In a benchtop vacuum oven, two legs carry the back of the chamber down to a thin sheet floor. This part must take their load to the cabinet's two rear feet. Positions are in mm from the cabinet's left side (x), its front (y) and the floor's upper face (z).
- Legs: 32 wide, standing on this part with their front faces at y 402; each held by an M5 bolt into a nut under the floor, at x 348 and 508, y 419.
- Load: about 150 N a leg, a quarter of a loaded chamber estimated at 62 kg.
- Rear feet at x 161 and 661, y 422; their nuts, 11 across and 4 high, stand on the floor.
- Room: x 141 to 703; cable mounts begin at y 426.5.
- Dry, warm cabinet interior.
- 800 a year.

The legs come down between the feet, so the part works as a beam over a 500 mm span. With 150 N at each leg the largest moment is 140 N × 187 mm = 26,000 N·mm, at the left leg.

A flat strip 28 × 1.5 mm has a section modulus of only 10.5 mm³ and would simply bend with the floor. I fold the sheet into an angle with a 28 mm foot and a 30 mm upright. Across the bolt hole it has about 340 mm³, so it sees 26,000 / 340 = 76 MPa. This counts on the welded floor only to keep the angle from bending sideways, not to carry any of the load; left free, the angle would see about 96 MPa.

It is 1.5 mm DC01, laser cut with one bend, spot welded to the floor and powder coated with it. The upright stands in front of the legs, which leaves the foot open to a spanner from behind. Two 16 mm notches clear the feet's nuts. The 6.6 mm holes let the M5 bolts find their nuts even if the beam is welded 0.8 mm out of place.

The part in FreeCAD (millimetres):

```python
"""Base beam. Spot welded on the base, it takes the load of the chamber's legs to the rear feet.
Here z is measured from the bench, 33.2 below the floor's upper face."""

import math

import FreeCAD as App
import Part
from FreeCAD import Vector

CLEAR = {3: 3.4, 4: 4.5, 5: 5.5, 6: 6.6}
STUD_FLANGE = 1
FOOT_H = 32
PAN_T = 1.2
FLOOR_Z = FOOT_H + PAN_T
FEET = [(x, y) for y in (28, 422) for x in (161, 661)]
AXIS_X = 428
CHAMBER_D = 368
WALL = 3
RIM_Y = -5
BACK_Y = RIM_Y + CHAMBER_D + WALL
CHANNEL_H = 35
RIB_X = 80
LEG_BOLT = 17
LEG_Y = BACK_Y + CHANNEL_H + STUD_FLANGE
LEG_BOLTS = [(AXIS_X + s * RIB_X, LEG_Y + LEG_BOLT) for s in (-1, 1)]
BEAM_X, BEAM_Y, BEAM_H, BEAM_T, BEAM_NOTCH = (146, 676), (LEG_Y - 4, LEG_Y + 24), 30, 1.5, 16

(front, rear), (left, right) = BEAM_Y, BEAM_X
top = FLOOR_Z + BEAM_H

# L section, with a bend of inside radius BEAM_T
bend_r = 2 * BEAM_T
bend_y, bend_z = front + bend_r, FLOOR_Z + bend_r


def on_bend(radius, angle):
    a = math.radians(angle)
    return Vector(left, bend_y + radius * math.cos(a), bend_z + radius * math.sin(a))


outer = [on_bend(bend_r, a) for a in (270, 225, 180)]
inner = [on_bend(BEAM_T, a) for a in (180, 225, 270)]
section = Part.Wire([
    Part.makePolygon([inner[2], Vector(left, rear, FLOOR_Z + BEAM_T), Vector(left, rear, FLOOR_Z), outer[0]]),
    Part.Arc(*outer).toShape(),
    Part.makePolygon([outer[2], Vector(left, front, top), Vector(left, front + BEAM_T, top), inner[0]]),
    Part.Arc(*inner).toShape(),
])
beam = Part.Face(section).extrude(Vector(right - left, 0, 0))

cuts = [Part.makeCylinder(CLEAR[6] / 2, BEAM_T, Vector(x, y, FLOOR_Z)) for x, y in LEG_BOLTS]
for x, y in FEET[2:]:
    corner = Vector(x - BEAM_NOTCH / 2, y - BEAM_NOTCH / 2, FLOOR_Z)
    notch = Part.makeBox(BEAM_NOTCH, BEAM_NOTCH, BEAM_T, corner)
    upright = [e for e in notch.Edges if e.BoundBox.ZLength > BEAM_T / 2]
    cuts.append(notch.makeFillet(2 * BEAM_T, upright))

result = beam.cut(cuts)
Part.show(result)
```
